Background: the cover closes the front of a small air cylinder, guides its rod and stops its piston. All depths are from the body's front face.

Requirements:
- Fit a 14 mm seat, 3.4 mm deep, followed by a 12.6 mm step to 9.6 mm.
- Be held by a ring lying at 1.2 to 2.2 mm, which leaves 10.2 mm clear in the middle while it is fitted.
- Guide a 5.94 mm stainless rod with 1 N of side force at its tip.
- Hold a 6 × 8.6 × 1.6 mm rod seal and a 10.5 × 1 mm O-ring.
- Stop a 9.6 mm bumper at 8.1 mm, with up to 380 N.
- Leave open a 1.5 mm air drilling centred at 8.7 mm.
- Stay below the front face.
- Air to 0.7 MPa, proof 1.05 MPa. Quantity: 5,000 a year.

The rod needs as much guide length as 8.1 mm of depth allows, beside two seals. I turn the cover from aluminium 6061-T6 and anodise it, so its own bore is the bearing and no bush takes up room.

The two seal grooves overlap along the axis, with 1.2 mm of metal between their roots. That leaves guide lands of 2.35 mm inside and 2.5 mm outside the rod seal. The outer land owes its length to a 7 mm collar through the ring, braced by a cone at its root and ending 0.8 mm below the front face. It passes the ring's 10.2 mm opening easily.

The 13.92 mm flange sits between the seat's shoulder and the ring, with 0.15 mm of end play before coating. The plug, both grooves and the guide bore are cut in one chucking, which keeps them concentric.

The model, in CadQuery:

```python
"""Cover 12."""

import cadquery as cq

SEAT_PLAY = 0.08  # on the diameter, off the cover; anodising takes up to 0.05 of it
NICK = 0.1  # broken edges of seating faces and seal grooves
LEAD = 0.3  # lead-in chamfers
CORD = 1  # cover O-rings
CORD_DEPTH, CORD_WIDTH = 0.8, 1.3  # their grooves: 20% squeeze, 76% fill
ROD_SEAL_T = 1.6
SEAL_SIDE_PLAY = 0.2  # a moving seal in its groove
ROD_SEAL_W = ROD_SEAL_T + SEAL_SIDE_PLAY

# body
SEAT_D, SEAT_DEPTH = 14, 3.4
CORD_SEAT = 12.6  # pilots and seals the cover's plug
RING_EDGE = 1.2
# retaining ring
RING_T = 1
RING_PLAY = 0.15  # end play under the ring; anodising takes 0.05 of it
# cover, from its nose
COVER_DEPTH = 8.1  # front face to the nose
FLANGE_D, FLANGE_Z = SEAT_D - SEAT_PLAY, COVER_DEPTH - SEAT_DEPTH
COVER_FACE = COVER_DEPTH - RING_EDGE - RING_T - RING_PLAY
COLLAR_D, COLLAR_SUNK, COLLAR_BREAK = 7, 0.8, 0.15  # its top lies below the front face, chamfered inside and out
COLLAR_ROOT = 0.6  # a cone braces the collar on the cover's face
COVER_LENGTH = COVER_DEPTH - COLLAR_SUNK
CORD_Z = 1.9
ROD_SEAL_D, ROD_SEAL_Z = 8.6, 2.75
# rod
ROD = 6

# sizes that follow from the above
PLUG_D = CORD_SEAT - SEAT_PLAY
CORD_ROOT = CORD_SEAT - 2 * CORD_DEPTH


def cover_grooves():
    """The guide bore, the rod seal's groove with its edges broken, and the O-ring's groove."""
    seal_top = ROD_SEAL_Z + ROD_SEAL_W
    return (
        cq.Workplane("XZ")
        .polyline([
            (0, 0),
            (ROD / 2, 0),
            (ROD / 2, ROD_SEAL_Z - NICK),
            (ROD / 2 + NICK, ROD_SEAL_Z),
            (ROD_SEAL_D / 2, ROD_SEAL_Z),
            (ROD_SEAL_D / 2, seal_top),
            (ROD / 2 + NICK, seal_top),
            (ROD / 2, seal_top + NICK),
            (ROD / 2, COVER_LENGTH),
            (0, COVER_LENGTH),
        ])
        .close()
        .moveTo(CORD_ROOT / 2, CORD_Z)
        .rect(CORD, CORD_WIDTH, centered=False)
        .revolve(360, (0, 0, 0), (0, 1, 0))
    )


cover = (
    cq.Workplane("XY")
    .circle(PLUG_D / 2)
    .extrude(FLANGE_Z)
    .faces(">Z")
    .workplane()
    .circle(FLANGE_D / 2)
    .extrude(COVER_FACE - FLANGE_Z)
    .faces(">Z")
    .workplane()
    .circle(COLLAR_D / 2)
    .extrude(COVER_LENGTH - COVER_FACE)
)
cover = cover.edges(cq.selectors.RadiusNthSelector(0)).edges("<Z").chamfer(COLLAR_ROOT)
cover = cover.cut(cover_grooves())
cover = cover.faces("<Z").edges().chamfer(LEAD)
cover = cover.edges(cq.selectors.RadiusNthSelector(-1)).chamfer(NICK)
cover = cover.faces(">Z").edges().chamfer(COLLAR_BREAK)

result = cover
```
